Design the upper deck of a small ducted quadcopter: it ties four rotor ducts together, carries a 75 g battery on top and a control board below, and brings eight addressable lamps to the underside, fed by three thin wires from the front. Measured from the centre of the rotor pattern with the nose at -y, the ducts offer 4 mm bosses for M2 screws at (±6.4, -29.9), (±37.1, -2.2), (±28.3, 3.1) and (±7.3, 38.7) mm; the control board hangs on M2 screws 14.1 mm out along both axes, and a 10 mm wide battery strap passes through about 10 mm either side of centre. The air inlets, 26.5 mm in radius about (±35.6, ±31.4), stay open, a hard landing presses the battery down with 15 N, and 2,000 are needed a year.

The deck has to be both structure and lamp carrier, so I make it as a circuit board: FR4, 1.6 mm thick, with a black mask. That saves separate lamp boards and their leads.

The outline runs round the four inlets and ends in ears of 2 mm radius at the eight duct screws. The ears reach to 27.2 mm from the rotor axes, so the inlets stay open. Screw holes are 2.2 mm.

Two slots take the strap, and further windows save mass. The weakest section lies beside the side windows, where two strips leave about 5 mm of board in all at x = 21. If the side bosses carried the whole landing load, each side would see 7.5 N × 12 mm = 90 N·mm there, or about 42 MPa. FR4 bears around 300 MPa.

Three 0.8 mm holes at the front edge, 2.54 mm apart, take the lamps' supply, ground and data wires. Small half-round bites in the flanks are where the board breaks from its production panel.

The model, in build123d:

```python
"""Top plate. The deck is a circuit board: it ties the four ducts together and carries the lamps on its underside."""

from math import cos, radians, sin
from build123d import *

ROTOR_X, ROTOR_Y = 35.6, 31.4
FRONT_HEADING, REAR_HEADING = 154.5, 233  # of the left ducts; BOSS_ANGLES count from these
M2_CLEAR = 2.2
BOSS_ANGLES = (-67.5, -22.5, 22.5, 67.5)
BOSS_R = 29.2
TOP_T = 1.6
EAR_R, TOP_TAIL_Y = 2, 35.5
STACK_R = 20 / 2 ** 0.5  # 20 x 20 board pattern, corner forward
STRAP_SLOT = [(8.3, -5.8), (10, -9), (13.2, -6.4), (11.9, -3), (11.9, 3), (13.2, 6.4), (10, 9), (8.3, 5.8)]
FRONT_WINDOW = [(0, -16.8), (2.2, -15.7), (5.2, -17.4), (2.1, -27.2), (-2.1, -27.2), (-5.2, -17.4), (-2.2, -15.7)]
SIDE_WINDOW = [(15.4, -5), (28, 0.3), (15.6, 5.6), (16.6, 0)]
SMALL_WINDOW, SMALL_WINDOW_AT, SMALL_WINDOW_TURN = (4.2, 5), (5.6, 11.3), 42
TAIL_SLOT_W, TAIL_SLOT_Y = 6, (17.2, 33.2)
LAMP_PADS_Y, LAMP_PADS_PITCH, WIRE_HOLE = -29.4, 2.54, 0.8
BITES, BITE_D, BITE_PITCH, BITES_AT = 5, 0.5, 0.8, (13.1, -11.1)  # where the deck broke from its panel


def polar(r, angle, centre=(0, 0)):
    return centre[0] + r * cos(radians(angle)), centre[1] + r * sin(radians(angle))


def flip(points):
    """The same points on the other side, in the opposite order."""
    return [(-x, y) for x, y in reversed(points)]


FRONT, REAR = (ROTOR_X, -ROTOR_Y), (ROTOR_X, ROTOR_Y)
FRONT_SIDE, _, FRONT_INNER, NOSE_BOSS = (polar(BOSS_R, FRONT_HEADING + a, FRONT) for a in BOSS_ANGLES)
TAIL_BOSS, _, REAR_SIDE, _ = (polar(BOSS_R, REAR_HEADING + a, REAR) for a in BOSS_ANGLES)
DECK_BOSSES = [FRONT_INNER, FRONT_SIDE, REAR_SIDE, TAIL_BOSS]
STACK_HOLES = [polar(STACK_R, 90 * k) for k in range(4)]


def both(*points):
    return [*points, *flip(points)]


def ear(centre, start, end, radius=EAR_R):
    """The edge round a screw, anticlockwise from one angle to the other."""
    return ThreePointArc(polar(radius, start, centre), polar(radius, (start + end) / 2, centre), polar(radius, end, centre))


def top_plate_plan():
    with BuildSketch() as plan:
        with BuildLine():
            front, side, rear, tail = ear(FRONT_INNER, -90, 70), ear(FRONT_SIDE, -130, 65), ear(REAR_SIDE, 40, 150), ear(TAIL_BOSS, -60, 170)
            Line((0, (front @ 0).Y), front @ 0)
            flank = ThreePointArc((5.9, -26.8), (14.3, -9.3), (34.6, -3.2))
            TangentArc(front @ 1, flank @ 0, tangent=front % 1)
            Line(flank @ 1, side @ 0)
            RadiusArc(side @ 1, rear @ 0, 30)
            ThreePointArc(rear @ 1, (9.5, 16.2), (6.3, 35))
            Line((6.3, 35), tail @ 0)
            TangentArc((0, TOP_TAIL_Y), tail @ 1, tangent=(1, 0))
            mirror(about=Plane.YZ)
        make_face()
        middle = flank.param_at_point(flank.closest_points(Vertex(*BITES_AT, 0))[0])
        with Locations(*both(*(tuple(flank @ (middle + (k - (BITES - 1) / 2) * BITE_PITCH / flank.length))[:2] for k in range(BITES)))):
            Circle(BITE_D / 2, mode=Mode.SUBTRACT)
        with BuildSketch(mode=Mode.SUBTRACT) as windows:
            for outline in (STRAP_SLOT, flip(STRAP_SLOT), SIDE_WINDOW, flip(SIDE_WINDOW), FRONT_WINDOW):
                Polygon(*outline, align=None)
            fillet(windows.vertices(), 0.7)
            x, y = SMALL_WINDOW_AT
            with Locations(*[Location((sx * x, sy * y), -sx * sy * SMALL_WINDOW_TURN) for sx in (1, -1) for sy in (1, -1)]):
                RectangleRounded(*SMALL_WINDOW, 1.2)
            with Locations((0, sum(TAIL_SLOT_Y) / 2)):
                SlotOverall(TAIL_SLOT_Y[1] - TAIL_SLOT_Y[0], TAIL_SLOT_W, rotation=90)
    return plan.sketch


LAMP_PADS = [(k * LAMP_PADS_PITCH, LAMP_PADS_Y) for k in (-1, 0, 1)]

with BuildPart() as plate:
    with BuildSketch():
        add(top_plate_plan())
        with Locations(*both(*DECK_BOSSES), *STACK_HOLES):
            Circle(M2_CLEAR / 2, mode=Mode.SUBTRACT)
        with Locations(*LAMP_PADS):
            Circle(WIRE_HOLE / 2, mode=Mode.SUBTRACT)
    extrude(amount=TOP_T)

result = plate.part
```
